Where the cable leaves a reel it runs between two upright plastic rollers, which only steer it sideways. Each roller needs an axle that hangs from a plate above it.

The plate is 3 mm thick with a 3.4 mm hole on the roller's axis, and can be reached from above. Take its underside as zero, down as positive. The roller is 44 mm long with an 8 mm bore, and 17 mm across at its lower end. It must spin freely and not fall off, and nothing can support the axle from below, because the cable is laid in from there. Allow 100 N sideways at the roller's middle. Wet, gritty, no lubrication. 600 a year.

With support at the top only, the pin is a cantilever, and its joint to the plate matters more than its shank. I turn it from 303 stainless in one piece with its head: 7.9 mm across for the 8 mm bore and 44.6 mm down to the head, which gives the 44 mm roller 0.6 mm of end play. The head is 12 mm across and 1.4 mm thick, enough to hold the roller and narrower than its end.

The upper end is square and has an M3 thread 8 mm deep, for a screw through the plate. A push of 100 N at about 22 mm gives 2.2 N m. The chamfered upper face tips over an edge 3.5 mm from the axis, so that asks some 630 N of clamping, which a well-tightened M3 gives. Bending in the shank beside the thread is only about 47 MPa.

The model, in build123d:

```python
"""Roller pin."""

from math import radians, sin, tan
from build123d import *

X, Y, Z = Vector(1, 0, 0), Vector(0, 1, 0), Vector(0, 0, 1)


def at(point, way=Z, across=None):
    """A place whose Z axis points along way."""
    return Location(Plane(origin=point, z_dir=way, x_dir=across or (Y if abs(Vector(way).X) > 0.9 else X)))


PITCH = {2: 0.4, 2.5: 0.45, 3: 0.5, 4: 0.7, 5: 0.8, 6: 1, 8: 1.25, 12: 1.5, 20: 1.5, 26: 1}  # ISO metric; fine from M12 on
LEAD_IN = 0.5
EXIT_L = 44
EXIT_PIN_D = 8


def outline(corners):
    """The face inside corners (u, v) or (u, v, radius)."""
    points, arcs = [Vector(*c[:2]) for c in corners], []
    for k, corner in enumerate(corners):
        p, r = points[k], (*corner, 0)[2]
        a, b = (points[k - 1] - p).normalized(), (points[(k + 1) % len(points)] - p).normalized()
        half = radians(a.get_angle(b)) / 2
        arcs.append((p + a * (r / tan(half)), p + (a + b).normalized() * (r / sin(half) - r), p + b * (r / tan(half))) if r else (p,))
    edges = [Edge.make_three_point_arc(*arc) for arc in arcs if len(arc) == 3]
    edges += [Edge.make_line(a[-1], b[0]) for a, b in zip(arcs, arcs[1:] + arcs[:1]) if (a[-1] - b[0]).length > 1e-5]
    face = Face(Wire(edges))
    return face if face.normal_at().Z > 0 else -face


def spin(profile, places=(Location(),), mode=Mode.ADD):
    """Revolves a profile (radius, z) about the Z axis of each place."""
    solid = Solid.revolve(Plane.XZ * outline(profile), 360, Axis.Z)
    add([place * solid for place in places], mode=mode)


def steps(*lengths):
    """The profile of a solid shaft: its first z, then (diameter, z at which that diameter ends)."""
    z, profile = lengths[0], [(0, lengths[0])]
    for d, end in lengths[1:]:
        profile, z = profile + [(d / 2, z), (d / 2, end)], end
    return profile + [(0, z)]


def drill(points, way, *holes, mouth=0):
    """Holes into a face that looks along way: (diameter, depth) from the widest on; mouth is the width of a 90 degree chamfer."""
    profile = steps(0, *((d, -depth) for d, depth in holes))
    if mouth:
        profile[1:2] = [(holes[0][0] / 2 + mouth, 0), (holes[0][0] / 2, -mouth)]
    spin(profile, [at(p, way) for p in points], Mode.SUBTRACT)


def tap(points, way, m, depth):
    """Blind threads, drilled three pitches deeper."""
    drill(points, way, (m, depth), (m - PITCH[m], depth + 3 * PITCH[m]))


EXIT_PIN_PROFILE = [(0, 0), (EXIT_PIN_D / 2 - LEAD_IN, 0), (EXIT_PIN_D / 2 - 0.05, LEAD_IN), (EXIT_PIN_D / 2 - 0.05, EXIT_L + 0.6), (6, EXIT_L + 0.6), (6, EXIT_L + 2), (0, EXIT_L + 2)]

with BuildPart() as pin:
    spin(EXIT_PIN_PROFILE)
    tap([(0, 0, 0)], -Z, 3, 8)

result = pin.part
```
